The rotors of a palm-sized indoor toy drone need a guard over them that lets air in freely and takes a 10 N press on its top, a 10 N knock down on its edge and a 20 N sideways grip. It stands on a ring whose flat top is the datum; that top runs from 53.3 to 54.5 mm in radius, and at the seats it reaches in to 51.65 mm. Eight seats lie there at a radius of 53.1 mm, every 45°: those at 0, 90, 180 and 270° have holes 1.4 mm wide and 2.1 mm deep, and the other four have 1.6 mm through holes in a 1.8 mm flange, for 1.4 x 6 mm tapping screws driven from below. The rotors sweep out to a radius of 49.6 mm and rise 1.2 mm above the datum. The guard must stay within 125 mm across and 38 mm above the datum, and 300,000 are needed a year.

A guard that must breathe and still take a press wants to be a thin, domed lattice. I mould it in ABS, with all 56 windows cut straight along the mould's opening, so that the two halves meet through them and no slides are needed. On the dome the windows' walls are up to 1.6 mm tall along the opening, and without draft they would drag on the mould as it opens. So they have 1°, and each window widens toward the inside. The draft counts from the lowest point of the wall round each window, where ribs and bars are narrowest. The wall is 0.9 mm. Four ribs 3.7 to 4.0 mm wide run from crown to rim, and thin bars of 1.1 to 1.4 mm divide the rings of windows between them. A flat about 4 mm across on the crown takes the gate.

Eight posts of 2.9 mm stand on the seats and leave 2 mm to the blade tips. A tongue about 6 mm wide stiffens each post against a push along the rim. Pegs of 1.2 mm under the wide ribs locate the cage. The other four posts have 1.1 mm pilot holes, 4.8 mm deep, which leave 0.6 mm beyond the screw's tip.

The model, in build123d:

```python
"""Upper cage. Heights count from the floor under the drone: the datum, the ring's flat top, is at RIM_Z, and the underside of its flange at STEP_Z."""

import functools
import math
from build123d import *

STEP_Z = 24.4
RIM_Z = 26.2
BEAD_Z, BEAD_WIDEST_Z = 29.5, 30.3          # upper rim
DRAFT = 1.0
DIAGONALS = (45, 135, 225, 315)
CAGE_R, CAGE_T = 55.0, 0.9       # bars as thick as ABS needs to fill them
CROWN_Z, CROWN_FLAT = 55.5, 5.0   # top of the dome's sphere; the angle over which it is flat for the gate
DOME_FOOT, DOME_BLEND = (19.4, 44.7), 0.8
SHOULDER_MID, SHOULDER_END = (35.0, 42.0), (53.8, 31.9)
BEAD_IN, BEAD_OUT = 53.7, 54.7
RIB_W, BAR_W = 3.7, 1.1
WINDOW_CORNER, BAR_ROUND = 0.6, 0.3
BAYS = [(4.4, 9.5, ()), (11.1, 18.7, (45,)), (20.7, 25.6, (45,)), (27.1, 33.9, (45,)),
        (35.5, 42.9, (25, 65)), (44.8, 51.3, (25, 45, 65))]
POST_R, POST_D = 53.1, 2.9
TAB_IN, TAB_T, TAB_W, TAB_FLARE, TAB_CORNER = 53.35, 1.1, 6.0, 1.1, 1.4
PEG_D = 1.2
PEG_L = 1.8
RIM_SCREW_L = 6.0
PILOT_D = 1.1
TIP_ROOM = 0.6
ON_FLOOR = (Align.CENTER, Align.CENTER, Align.MIN)
HANGING = (Align.CENTER, Align.CENTER, Align.MAX)


def lean(height, angle=DRAFT):
    """How far a drafted wall leans over a height."""
    return height * math.tan(math.radians(angle))


def polar(r, angle, side=0.0):
    """x and y of a point r along the spoke at that angle, and to its left."""
    c, s = math.cos(math.radians(angle)), math.sin(math.radians(angle))
    return r * c - side * s, r * s + side * c


def corner(sketch, point):
    """The corner of a sketch that lies nearest a point."""
    return sketch.vertices().sort_by_distance((*point, 0))[0]


def section(points, rounds=(), plane=Plane.XZ):
    """A closed outline in a plane, with (corner, radius) rounds."""
    with BuildSketch(plane) as outline:
        with BuildLine():
            Polyline(*points, close=True)
        make_face()
        for point, radius in rounds:
            fillet(corner(outline, point), radius)
    return outline.sketch


def cage_line(depth):
    """Dome and shoulder from the axis to the rim, that far under the outer face."""
    dome_r = (DOME_FOOT[0] ** 2 + (CROWN_Z - DOME_FOOT[1]) ** 2) / (2 * (CROWN_Z - DOME_FOOT[1]))
    dome_c = Vector(0, CROWN_Z - dome_r)
    shoulder_c = Edge.make_three_point_arc(DOME_FOOT, SHOULDER_MID, SHOULDER_END).arc_center
    sunk = lambda point, centre: Vector(point) - (Vector(point) - centre).normalized() * depth
    a, b = dome_r - depth, (Vector(DOME_FOOT) - shoulder_c).length - depth
    span = shoulder_c - dome_c
    along = (a * a - b * b + span.length ** 2) / (2 * span.length)
    way = span.normalized()
    crease = dome_c + way * along + Vector(-way.Y, way.X) * math.sqrt(a * a - along * along)
    dome = (dome_c + Vector(*polar(a, 90 - CROWN_FLAT)), dome_c + Vector(*polar(a, 60)), crease)
    return dome, (crease, sunk(SHOULDER_MID, shoulder_c), sunk(SHOULDER_END, shoulder_c))


def cage_section():
    """The cage's wall, with the rolled bead of its rim."""
    (dome, shoulder), (dome_in, shoulder_in) = cage_line(0), cage_line(CAGE_T)
    widest, foot_out, foot_in = (CAGE_R, BEAD_WIDEST_Z), (BEAD_OUT, BEAD_Z), (BEAD_IN, BEAD_Z)
    with BuildSketch(Plane.XZ) as outline:
        with BuildLine():
            for arc in (dome, shoulder, dome_in, shoulder_in):
                ThreePointArc(*arc)
            Polyline(dome[0], (0, dome[0].Y), (0, dome_in[0].Y), dome_in[0])
            TangentArc(widest, SHOULDER_END, tangent=(0, 1))
            TangentArc(widest, foot_out, tangent=(0, -1))
            Polyline(foot_out, foot_in, (BEAD_IN - lean(BEAD_WIDEST_Z - BEAD_Z, 3), BEAD_WIDEST_Z + CAGE_T / 2), shoulder_in[2])
        make_face()
        fillet(corner(outline, DOME_FOOT), DOME_BLEND)
    return outline.sketch


def cage_underside(depth, out, low):
    """All that lies under the cage at that depth in its wall, to radius out and down to low."""
    dome, shoulder = cage_line(depth)
    with BuildSketch(Plane.XZ) as outline:
        with BuildLine():
            ThreePointArc(*dome)
            ThreePointArc(*shoulder)
            Polyline(shoulder[2], (BEAD_OUT, BEAD_WIDEST_Z), (out, BEAD_WIDEST_Z), (out, low), (0, low), (0, dome[0].Y), dome[0])
        make_face()
    return outline.sketch


def cage_window(outline):
    """A window over its plan. It narrows upward by the draft, from just under the lowest point of the wall round it."""
    dome, shoulder = cage_line(CAGE_T)
    out = max(math.hypot(v.X, v.Y) for v in outline.vertices())
    arc = dome if out < dome[2].X else shoulder
    centre = Edge.make_three_point_arc(*arc).arc_center
    low = centre.Y + math.sqrt((arc[2] - centre).length ** 2 - (out - centre.X) ** 2) - 0.2
    with BuildPart() as window:
        extrude(outline.moved(Pos(0, 0, low)), CROWN_Z - low, dir=(0, 0, 1))
        draft([f for f in window.faces() if abs(f.normal_at().Z) < 0.1], Plane.XY.offset(low), DRAFT)
    return window.part


def cage_windows():
    """The windows: rings, less the wide ribs and the staggered thin bars."""
    with BuildSketch() as quarter:
        for inner, outer, bars in reversed(BAYS):
            Circle(outer)
            for angle in bars:
                Rectangle(2 * outer + 0.2, BAR_W, rotation=angle, mode=Mode.SUBTRACT)
            Circle(inner, mode=Mode.SUBTRACT)
        with Locations((RIB_W / 2, RIB_W / 2)):
            Rectangle(CAGE_R, CAGE_R, align=Align.MIN, mode=Mode.INTERSECT)
        fillet(quarter.vertices(), WINDOW_CORNER)
    with BuildPart() as windows:
        with PolarLocations(0, 4):
            for outline in quarter.sketch.faces():
                add(cage_window(outline))
    return windows.part


def rim_tab():
    """The tongue that hangs from the bead in front of each post."""
    half, top = TAB_W / 2, BEAD_Z
    with BuildSketch(Plane.YZ.offset(TAB_IN)) as outline:
        with BuildLine():
            side = Line((half - 0.3, RIM_Z), (half, top - TAB_FLARE))
            TangentArc(side @ 1, (half + TAB_FLARE, top), tangent=side % 1)
            mirror(about=Plane.YZ)
            Line((-half - TAB_FLARE, top), (half + TAB_FLARE, top))
            Line((0.3 - half, RIM_Z), side @ 0)
        make_face()
        fillet(outline.vertices().group_by(Axis.Y)[0], TAB_CORNER)
    with BuildPart() as tab:
        extrude(outline.sketch, TAB_T, dir=(1, 0, 0))
        slim = lean(top - RIM_Z)
        extrude(section([(TAB_IN, top), (TAB_IN + slim, RIM_Z), (TAB_IN + TAB_T - slim, RIM_Z), (TAB_IN + TAB_T, top)]),
                TAB_W, both=True, mode=Mode.INTERSECT)
    return tab.part


@functools.cache
def make_upper_cage():
    with BuildPart() as cage:
        # eight posts and the roots of their tabs, which run up into the wall
        with Locations((0, 0, RIM_Z)), PolarLocations(POST_R, 8):
            Cone(POST_D / 2, POST_D / 2 + lean(8), 8, align=ON_FLOOR)
        with BuildSketch(Plane.XY.offset(BEAD_Z)):
            with PolarLocations(TAB_IN, 8):
                Rectangle(TAB_T, TAB_W + 2 * TAB_FLARE, align=(Align.MIN, Align.CENTER))
        extrude(amount=SHOULDER_END[1] - BEAD_Z, taper=-DRAFT)
        revolve(cage_underside(CAGE_T / 2, CAGE_R, 0), Axis.Z, mode=Mode.INTERSECT)
        revolve(cage_section(), Axis.Z)
        with PolarLocations(0, 8):
            add(rim_tab())
        # pegs under the wide ribs, pilot holes between them
        with Locations((0, 0, RIM_Z)), PolarLocations(POST_R, 4):
            Cone(PEG_D / 2 - lean(PEG_L), PEG_D / 2, PEG_L, align=HANGING)
        chamfer(cage.edges().group_by(Axis.Z)[0], 0.15)
        with Locations((0, 0, RIM_Z)), PolarLocations(POST_R, 4, DIAGONALS[0]):
            Cylinder(PILOT_D / 2, STEP_Z + RIM_SCREW_L + TIP_ROOM - RIM_Z, align=ON_FLOOR, mode=Mode.SUBTRACT)
        # windows, which widen toward the inside and are rounded toward the outside
        add(cage_windows(), mode=Mode.SUBTRACT)
        outside = [f for f in cage.faces() if len(f.inner_wires()) > 4 and f.normal_at().Z > 0]
        fillet([e for f in outside for window in f.inner_wires() for e in window.edges()], BAR_ROUND)
    return cage.part


result = make_upper_cage()
```
